- Closes the arm side of an elbow drive's frame after pulley, lever and follower are in place. Coordinates in mm from the lever's axis.
- Bearings go on last, from outside, flush with the outer face: lever (0, 0), 35 x 47 x 7; follower (-50, 0), 20 x 27 x 4; pulley (20, -55), 40 x 50 x 6. Up to 1.2 kN each.
- M3 screws into spacers: (42.5, 18.5), (42.5, -16), (42.5, -76.5), (-5, -79), (-61, 21). Dowels, 3 mm, stand 4.5 out of the spacers at (47.5, 18.5) and (47.5, -76.5).
- Two 5 mm pins stop the forearm, 30 from the pulley's axis at 29° and -126°: 750 N, 6 in front of the plate.
- A 4 mm pin stops the lever, 31.5 from its axis at -2°.
- A sensor bracket: M3 at (22, -20) and (28.5, -20).
- Keep x over 55 open for tools.
- Five a year.

Since the bearings arrive last, their seats open outward. I mill them with the outline and the through holes from the outer face, in one set-up, so the axes agree. Only the two dowel holes come from inside; they are blind, 5 mm deep for dowels that stand out 4.5.

The stop pins set the thickness. With 8 mm of hole, 750 N acting 6 mm in front presses the hole's edge with 750 / (5 x 8) + 6 x 7,500 / (5 x 8²) = 160 MPa, which 6061-T6 bears without yielding. The same 8 mm leaves a 1 mm shoulder behind the 7 mm lever bearing.

The bearings slide in, so something must keep them there. Thirteen tapped M3 holes stand 2.3 mm outside the seats, and the heads of short button screws lap the outer rings.

The outline is 120 x 110 mm and ends at x = 51, with the unused corner below the follower cut away. Four further countersunk holes lie near the follower. No screw or neighbour uses them, so they can be left out.

The part in build123d (millimetres):

```python
"""Front plate. x and y run from the lever's axis; z points outward, with the inner face at 25 and the outer face at 33."""

import math
from collections import namedtuple
from build123d import *

UP = (0, 0, 1)
DOWN = (0, 0, -1)
RIGHT = (1, 0, 0)
NORTH = (0, 1, 0)
PITCH = {3: 0.5, 4: 0.7, 5: 0.8, 8: 1.25}
CLEARANCE = {3: 3.4, 4: 4.5, 5: 5.5, 8: 9}
DRILL_POINT = 0.3  # height of a 118 degree point, in diameters
TIGHT = 0.02
REAM_STOCK, REAM_RUN_OUT, TAP_RUN_OUT = 0.2, 0.6, 3  # mm on the diameter, mm, pitches
Holes = namedtuple("Holes", "kind d depth at way through head", defaults=(False, 0))


def polar(radius, angle, centre=(0, 0)):
    return (centre[0] + radius * math.cos(math.radians(angle)), centre[1] + radius * math.sin(math.radians(angle)))


def level(spots, z):
    return [(x, y, z) for x, y in spots]


def facing(point, way):
    return Location(Plane(point, x_dir=NORTH if abs(way[0]) > 0.9 else RIGHT, z_dir=way))


def pilot(holes):
    """Diameter and full depth of the drill that goes first."""
    if holes.kind == "tapped":
        return holes.d - PITCH[holes.d], holes.depth + TAP_RUN_OUT * PITCH[holes.d]
    if holes.kind == "reamed":
        return round(holes.d - REAM_STOCK, 1), holes.depth + REAM_RUN_OUT
    return holes.d, holes.depth


def turned(profile):
    """A solid of revolution about z, from its (r, z) corners."""
    with BuildPart() as body:
        with BuildSketch(Plane.XZ):
            with BuildLine():
                Polyline(*profile, close=True)
            make_face()
        revolve(axis=Axis.Z)
    return body.part


def cut_holes(*lists):
    for holes in lists:
        r, (first, deep) = holes.d / 2, pilot(holes)
        wall = [(holes.head / 2, 0), (r, r - holes.head / 2)] if holes.head else [(r, 0)]
        wall.append((r, -holes.depth))
        if holes.through:
            wall.append((0, -holes.depth))
        else:
            wall += [(first / 2, -holes.depth), (first / 2, -deep)] * (first < holes.d) + [(0, -deep - DRILL_POINT * first)]
        tool = turned([(0, 0), *wall])
        with Locations(*[facing(point, holes.way) for point in holes.at]):
            add(tool, mode=Mode.SUBTRACT)


def outline(*corners):
    """A flat shape through corners (x, y), or (x, y, radius) where they are rounded."""
    ends = [k for k, c in enumerate(corners) if len(c) == 2 or c[2] is not None]
    with BuildSketch() as shape:
        with BuildLine():
            for a, b in zip(ends, ends[1:] + [ends[0] + len(corners)]):
                points = [corners[k % len(corners)][:2] for k in range(a, b + 1)]
                Line(*points) if len(points) == 2 else ThreePointArc(*points)
        make_face()
        for x, y, radius in [c for c in corners if len(c) == 3 and c[2]]:
            fillet(shape.vertices().sort_by_distance((x, y, 0))[0], radius)
    return shape.sketch


def slab(shape, low, high, plane=Plane.XY):
    with BuildPart() as body:
        with BuildSketch(plane.offset(low)):
            add(shape)
        extrude(amount=high - low, dir=plane.z_dir)
    return body.part


ARC = 50  # from the lever's axis, A, to the follower's, B
A, B, E = (0, 0), (-ARC, 0), (20, -55)
GAP = 25
FRONT_T = 8
FACE = GAP + FRONT_T
PLAY = 0.5  # a dowel's hole is so much deeper than the dowel stands out
TOP, BOTTOM, NOSE, HEEL, CHIN, SHIN = 26, -84, -69, 51, -19.5, -10
PLATE_OUTLINE = ((NOSE, TOP), (NOSE, CHIN), (-28, CHIN, 6), (SHIN, -37.5, 10), (SHIN, BOTTOM, 2), (HEEL, BOTTOM), (HEEL, TOP))
SPACER_X = 37
SPACER_Y = (18.5, -16, -76.5)
SPACER_SCREW = 5.5
CORNER_AT = (-5, -79)
POST_AT = (-61, 21)
FRAME_SCREWS = [(SPACER_X + SPACER_SCREW, y) for y in SPACER_Y] + [CORNER_AT, POST_AT]
SPACER_DOWEL, DOWEL_OUT = 10.5, 4.5  # the outer bars are reamed right through; their dowels hold the two plates in line
FRAME_DOWELS = [(SPACER_X + SPACER_DOWEL, y) for y in SPACER_Y[::2]]
LEAD_IN = 0.3
Bearing = namedtuple("Bearing", "bore outer width")
PULLEY_BEARING = Bearing(40, 50, 6)  # 6708
LEVER_BEARING = Bearing(35, 47, 7)  # 6807
FOLLOWER_BEARING = Bearing(20, 27, 4)  # 6704
FOLLOWER_REAR_BEARING = Bearing(12, 18, 4)  # 6701
SHOULDER = 1.25  # radial, on one ring only
KEEPER_OUT = 2.3  # a keeper screw stands so far outside its bearing; its head laps the outer ring
KEEPERS = [polar(bearing.outer / 2 + KEEPER_OUT, a, centre) for bearing, centre, angles in (
    (LEVER_BEARING, A, (42, 150, 210, 270, 344)), (FOLLOWER_BEARING, B, (39, 129, 219, 309)), (PULLEY_BEARING, E, (41, 139, 212, 328))) for a in angles]
STOP_R = 31.5
STOP_ANGLE = -2
STOP_PIN = 4
ELBOW_STOP_R, ELBOW_STOP_ANGLES, ELBOW_PIN = 30, (29, -126), (5, 18)  # two pins end the forearm's swing at 0 and 120 degrees of flexion
ELBOW_STOPS = [polar(ELBOW_STOP_R, a, E) for a in ELBOW_STOP_ANGLES]
READER_SCREWS = [(22, -20), (28.5, -20)]
STIFFNESS_PILOT = 16
FRONT_SEATS = [(A, LEVER_BEARING), (B, FOLLOWER_BEARING), (E, PULLEY_BEARING)]
FRONT_PLATE_HOLES = [
    Holes("drilled", CLEARANCE[3], FRONT_T, level(FRAME_SCREWS, FACE), UP, True),
    Holes("sunk", CLEARANCE[3], FRONT_T, level([(-38, 21)], FACE), UP, True, 4.8),
    Holes("sunk", 4, FRONT_T, level([(-30, y) for y in (8, 0, -5)], FACE), UP, True, 4.8),
    Holes("tapped", 3, FRONT_T, level(KEEPERS + READER_SCREWS, FACE), UP, True),
    Holes("reamed", STOP_PIN - TIGHT, FRONT_T, level([polar(STOP_R, STOP_ANGLE)], FACE), UP, True),
    Holes("reamed", ELBOW_PIN[0] - TIGHT, FRONT_T, level(ELBOW_STOPS, FACE), UP, True),
    Holes("reamed", 3, DOWEL_OUT + PLAY, level(FRAME_DOWELS, GAP), DOWN)]


def seat_land(bearing):
    """Diameter of the hole through the shoulder that backs a bearing's outer ring."""
    return STIFFNESS_PILOT if bearing is FOLLOWER_REAR_BEARING else bearing.outer - 2 * SHOULDER


low = GAP
high = FACE
seats = FRONT_SEATS
holes = FRONT_PLATE_HOLES

with BuildPart() as plate:
    add(slab(outline(*PLATE_OUTLINE), low, high))
    for centre, bearing in seats:
        r, land, floor = bearing.outer / 2, seat_land(bearing) / 2, high - bearing.width
        seat = turned([(0, high), (r + LEAD_IN, high), (r, high - LEAD_IN), (r, floor), (land, floor), (land, low), (0, low)])
        with Locations(centre):
            add(seat, mode=Mode.SUBTRACT)
    cut_holes(*holes)

result = plate.part
```
